- Holds the removable pump handle of a jack on its cast steel lever.
- Datum: the lever's flat seat, heights along the handle.
- Lever: a spigot 21.8 mm across and 10 mm high stands on the seat.
- Handle: tube of 22 mm outside diameter, pushed in from above until its end is at 86 mm.
- Lock pin: 8 mm across, put through socket and handle at 104 mm, in the plane in which the handle swings. It grips a width of 32 mm.
- Load: 400 N by hand, at right angles to the handle, 739 mm above the seat, on every stroke.
- The joint to the lever is permanent. Rain and grit.
- 1,500 a year.

The hand's force makes 400 × 739 = 296 Nm at the seat. A tube of 32 mm outside and 22.4 mm bore carries that at 121 MPa, so ordinary S355 is enough, and it welds well to a cast steel lever. The lock pin's grip fixes the outside. The bore slides over the 22 mm handle with 0.4 mm of play and fits over the spigot, which centres the tube for welding.

The tube is 130 mm long, so the handle sits 44 mm deep in it. The moment at the mouth, 244 Nm, then presses on the two ends of that overlap with about 5.5 kN; a shorter overlap would raise this.

The cross hole is 8.2 mm, for a pin that is pulled by hand. It lies where the tube has taken up only part of the moment. The mouth is chamfered inside to lead the handle in, and the tube is painted after welding.

The part in CadQuery (millimetres):

```python
"""Socket tube. z runs along the handle from the lever's pivot; the lever's seat is at z = 59."""

import cadquery as cq

FORK_TOP = 59
SOCKET_D, SOCKET_BORE, SOCKET_TOP, LOCK_Z, LOCK_D = 32, 22.4, 189, 163, 8

tube = (
    cq.Workplane("XY", origin=(0, 0, FORK_TOP))
    .circle(SOCKET_D / 2)
    .circle(SOCKET_BORE / 2)
    .extrude(SOCKET_TOP - FORK_TOP)
    .faces(">Z")
    .edges()
    .chamfer(0.8)
)

lock_hole = (
    cq.Workplane("YZ", origin=(0, 0, LOCK_Z))
    .circle(LOCK_D / 2 + 0.1)
    .extrude(SOCKET_D, both=True)
)

result = tube.cut(lock_hole)
```
